The fixed axle of a robot's hub motor lies in the underside of an aluminium carriage, and this piece holds it there. Measured from the axle's centre line, the axle has a downward flat 6.5 mm below it, 7.4 mm wide and 35 mm long. The carriage has a channel 40 mm wide whose floor is 5.5 mm below the centre line, with M6 threads 13 mm either side of the axle and 9 mm either side of the channel's mid-length. The motor twists the axle with 9 N m at peak, and a knock on the wheel tilts it with 47 N m. A housing floor lies 35 mm below the axle, and the carriage drops 10 mm towards it; the 6 mm screw heads need room too. Technicians undo it to change a wheel. 600 a year, used indoors.

A plain bar pressed against the flat stops both twist and tilt, so the piece is sawn from 10 mm S235 flat bar, 39 × 35 mm, and drilled with four 6.6 mm holes.

Tightened to 3.5 N m, each M6 screw pulls with about 3.5 / (0.2 × 0.006) = 2.9 kN, or 11.7 kN for four. The flat cannot tip until 11.7 kN × 3.7 mm = 43 N m, nearly five times the motor's peak, without counting friction in the bore. Over 35 mm of length, contact stays closed up to 11.7 × 35 / 6 = 68 N m, above the 47 N m knock.

The axle stands 1 mm out of the channel's floor, so the bar bears on the axle alone. It bends between the screws with at most 5.8 kN × 13 mm = 76 N m, or 130 N/mm². With 6 mm heads below it, 2.5 mm remains at full droop.

CAD program (build123d, mm):

```python
"""Axle clamp. Its origin is the middle of its lower face, 16.5 mm below the axle's centre line; the axle runs along y, and z points up."""

from build123d import *

CLEAR = {3: 3.4, 4: 4.5, 5: 5.5, 6: 6.6}  # clearance holes
CARRIER_W = 35
CLAMP_L = 39
CLAMP_T = 10
CLAMP_X = 13
CLAMP_Y = 9
SIDES = (-1, 1)
CUT = Mode.SUBTRACT


def grid(size, middle=(0, 0)):
    return [(middle[0] + i * size[0] / 2, middle[1] + j * size[1] / 2) for i in SIDES for j in SIDES]


CLAMP_SCREWS = grid((2 * CLAMP_X, 2 * CLAMP_Y))

with BuildPart() as clamp:
    with BuildSketch():
        Rectangle(CLAMP_L, CARRIER_W)
        with Locations(*CLAMP_SCREWS):
            Circle(CLEAR[6] / 2, mode=CUT)
    extrude(amount=CLAMP_T)

result = clamp.part
```
